A rover's body needs a front wall that props its deck and lets the battery out forwards, two a year. It stands between a floor and a deck 154 mm apart and between side plates 292 mm apart, whose M5 screws enter its edges at 0, ±28 and ±56 mm from mid-height. The battery is 208 mm wide, its upper edges are chamfered by 2 mm, its top lies 58 mm above mid-height and its underside below the floor's surface; a strap across it is held by M5 screws at 123 mm either side of the middle, 12 mm below mid-height, and the deck presses down with up to 2.7 kN over the middle 110 mm.

A full wall with a separate hatch would bar the battery's way, so the plate becomes a portal that is open at the bottom. It is milled from 10 mm 6061-T6.

The opening is 209 mm wide and ends 58.5 mm above mid-height, which gives the battery 0.5 mm at each side and on top. That leaves a bridge 18.5 mm deep. If it took the whole 2.7 kN alone, resting freely on its legs, it would bend with 1.35 kN × (104.5 − 27.5) mm = 104 N m. Its section modulus is 10 × 18.5² / 6 = 570 mm³, so the stress is 182 MPa, below the alloy's yield of about 240 MPa. The deck's own edge shares the load.

The legs are 41.5 mm wide. They hold five edge threads each, 13 mm deep, and the strap's threads through the full 10 mm. The opening's upper corners have a radius of 3.5 mm, for a cutter and against cracks, and clear the battery's chamfers by 0.3 mm.

The part in FreeCAD (millimetres):

```python
"""Front plate. A portal under the loaded middle of the deck. With the battery drawn out of it, a hand reaches every plug and fuse in the body.
It lies on its rear face here: x runs across, y up from mid-height, z forward."""

import FreeCAD as App
import Part
from FreeCAD import Vector

WHEEL_D = 560
AXLE_Z = WHEEL_D / 2
PITCH = {3: 0.5, 4: 0.7, 5: 0.8, 6: 1.0, 8: 1.25}
RUN_OUT = 3  # pitches that a tap drill goes beyond the thread
BODY_HALF = 166
BODY_H = 178
SIDE_T = 20
INNER_HALF = BODY_HALF - SIDE_T
PLATE_T = 12
END_T = 10
FLOOR_Z = AXLE_Z - BODY_H / 2
END_H = BODY_H - 2 * PLATE_T
SIDE_PITCH = 28
EDGE_THREAD = 13
FRONT_SCREW_Z = [k * SIDE_PITCH for k in (-2, -1, 0, 1, 2)]
BATTERY = (208, 64, 140)
BATTERY_SEAT, BATTERY_PLAY, HATCH_CORNER = 7, 0.5, 3.5  # it slides out forward, through the front plate
BATTERY_Z = FLOOR_Z + BATTERY_SEAT
HOLDER_SCREW_X = 123
HOLDER_Z = BATTERY_Z + BATTERY[2] / 2


def bore(d, depth, point, direction):
    return Part.makeCylinder(d / 2, depth, point, direction)


def tap_hole(d, depth, point, direction):
    thread = bore(d, depth, point, direction)
    drill = bore(d - PITCH[d], depth + RUN_OUT * PITCH[d], point, direction)
    return thread.fuse(drill)


HOLDER_THREADS = [(s * HOLDER_SCREW_X, HOLDER_Z - AXLE_Z) for s in (-1, 1)]


def on_edges(stations, z):
    """Places on both side edges of a plate, each with the direction into the plate."""
    return [(Vector(s * INNER_HALF, y, z), Vector(-s, 0, 0)) for s in (-1, 1) for y in stations]


def front_blank():
    wide = BATTERY[0] / 2 + BATTERY_PLAY
    top = BATTERY_Z + BATTERY[2] + BATTERY_PLAY - AXLE_Z
    blank = Part.makeBox(2 * INNER_HALF, END_H, END_T, Vector(-INNER_HALF, -END_H / 2, 0))
    hatch = Part.makeBox(2 * wide, top + BODY_H, END_T, Vector(-wide, -BODY_H, 0))
    corners = [e for e in hatch.Edges if e.BoundBox.ZLength > END_T / 2]
    return blank.cut(hatch.makeFillet(HATCH_CORNER, corners))


plate = front_blank()
for x, y in HOLDER_THREADS:
    plate = plate.cut(bore(5, END_T, Vector(x, y, END_T), Vector(0, 0, -1)))
for point, inward in on_edges(FRONT_SCREW_Z, END_T / 2):
    plate = plate.cut(tap_hole(5, EDGE_THREAD, point, inward))

result = plate.removeSplitter()
Part.show(result)
```
